A small servo motor in a positioner's strut needs its rear bearing held, with a brake right behind it. Heights count backward from a shoulder in the motor housing.

The housing's bore behind the shoulder is 82 mm. The shoulder has three M3 threads on a 76 mm circle, at 30, 150 and 270 degrees. The rotor turns in a bearing of 8 x 19 x 6 mm, whose front lies 1.5 mm in front of the shoulder. Its outer ring must be free to slide, pushed by a wave washer that takes 1.5 mm behind it.

The spring-applied brake, 56 mm across, 1 N m, is held by three M3 screws on a 48 mm circle at the same angles. Its 40 mm disc rubs on your part, 8 mm behind the shoulder. The motor's wires pass at 90 degrees, 33 mm off the axis, in an 8 mm way. Twelve a year.

The brake's disc rubs directly on this part, so it is steel, C45, and left bare. Aluminium would score.

It is a disc 8 mm thick, which puts the rubbing face where the brake needs it. Its rim is 0.04 mm smaller than the housing's bore and centres it. Bearing seat and rim are turned in one chucking, so the rotor runs true to the housing.

The seat is 19.01 mm wide, so the outer ring slides under the wave washer's push. Bearing and washer need 7.5 mm, and a lip must stay behind them. A 26 mm hub therefore stands 1.5 mm forward of the disc, and a 2 mm lip with a 16 mm bore remains at the back.

Three clearance holes take the housing's screws. The brake's three M3 threads go right through, and an 8 mm hole passes the wires.

The model, in build123d:

```python
"""Bearing shield."""

import math
from functools import cache
from build123d import *

def polar(radius, angle):
    return radius * math.cos(math.radians(angle)), radius * math.sin(math.radians(angle))


def circle_of(count, radius, start=0):
    return [polar(radius, start + 360 * k / count) for k in range(count)]


CLEAR = {3: 3.4, 4: 4.5, 5: 5.5, 6: 6.6, 8: 9, 10: 11, 12: 13.5, 16: 17.5, 20: 22, 24: 25}
LEAD_IN = 0.5
REAR_BORE = 82
SHIELD_Z, SHIELD_END, SHIELD_SCREWS, SHIELD_WAY = 133, 141, circle_of(3, 38, 30), (0, 33, 8)
WAVE_Z = 135
WAVE_H = 1.5
HOLD_SCREWS = circle_of(3, 24, 30)
ROTOR_BEARING = (8, 19, 6)
ROTOR_SEAT_R = ROTOR_BEARING[1] / 2 + 0.005
REAR_SHOULDER = WAVE_Z + WAVE_H + ROTOR_BEARING[2]
SHIELD = [(8, SHIELD_Z), (REAR_BORE / 2 - 0.02, SHIELD_Z, LEAD_IN), (REAR_BORE / 2 - 0.02, SHIELD_END, LEAD_IN), (13, SHIELD_END), (13, REAR_SHOULDER, 0.3),
          (ROTOR_SEAT_R, REAR_SHOULDER, 0.3), (ROTOR_SEAT_R, WAVE_Z), (8, WAVE_Z)]
HIGH = (Align.CENTER, Align.CENTER, Align.MAX)
CUT = Mode.SUBTRACT


def top(z):
    return Plane.XY.offset(z)


def spots(face, points):
    return [face.location * Pos(*p) for p in points]


def holes(face, points, d, depth):
    """Holes sunk into a face; a thread is a hole of its major diameter."""
    with Locations(*spots(face, points)):
        Cylinder(d / 2, depth, align=HIGH, mode=CUT)


def outline(corners, plane=Plane.XY):
    """A sketch through corners; a third number rounds the corner."""
    with BuildSketch() as sketch:
        Polygon(*[c[:2] for c in corners], align=None)
        for c in corners:
            if len(c) > 2:
                fillet(sketch.vertices().sort_by_distance((*c[:2], 0))[0], c[2])
    return plane * sketch.sketch


def chamfered(corners):
    """The points of a turned outline, with its chamfers."""
    points = []
    for before, corner, after in zip(corners[-1:] + corners[:-1], corners, corners[1:] + corners[:1]):
        if len(corner) == 2:
            points.append(corner)
            continue
        for other in (before, after):
            share = corner[2] / math.dist(corner[:2], other[:2])
            points.append(tuple(a + (b - a) * share for a, b in zip(corner[:2], other[:2])))
    return points


def turned(corners, plane=Plane.XY, mode=Mode.ADD):
    """Revolves an outline about the plane's normal."""
    revolve(plane * outline(chamfered(corners), Plane.XZ), Axis(plane.origin, plane.z_dir), mode=mode)


@cache
def make_bearing_shield():
    """Its z runs forward, and the housing's shoulder lies at z = 141. The holding brake rubs on its back, at z = 133."""
    with BuildPart() as part:
        turned(SHIELD)
        holes(top(SHIELD_END), SHIELD_SCREWS, CLEAR[3], SHIELD_END - SHIELD_Z)
        holes(top(SHIELD_END), HOLD_SCREWS, 3, SHIELD_END - SHIELD_Z)
        holes(top(SHIELD_END), [SHIELD_WAY[:2]], SHIELD_WAY[2], SHIELD_END - SHIELD_Z)
    return part.part


result = make_bearing_shield()
```
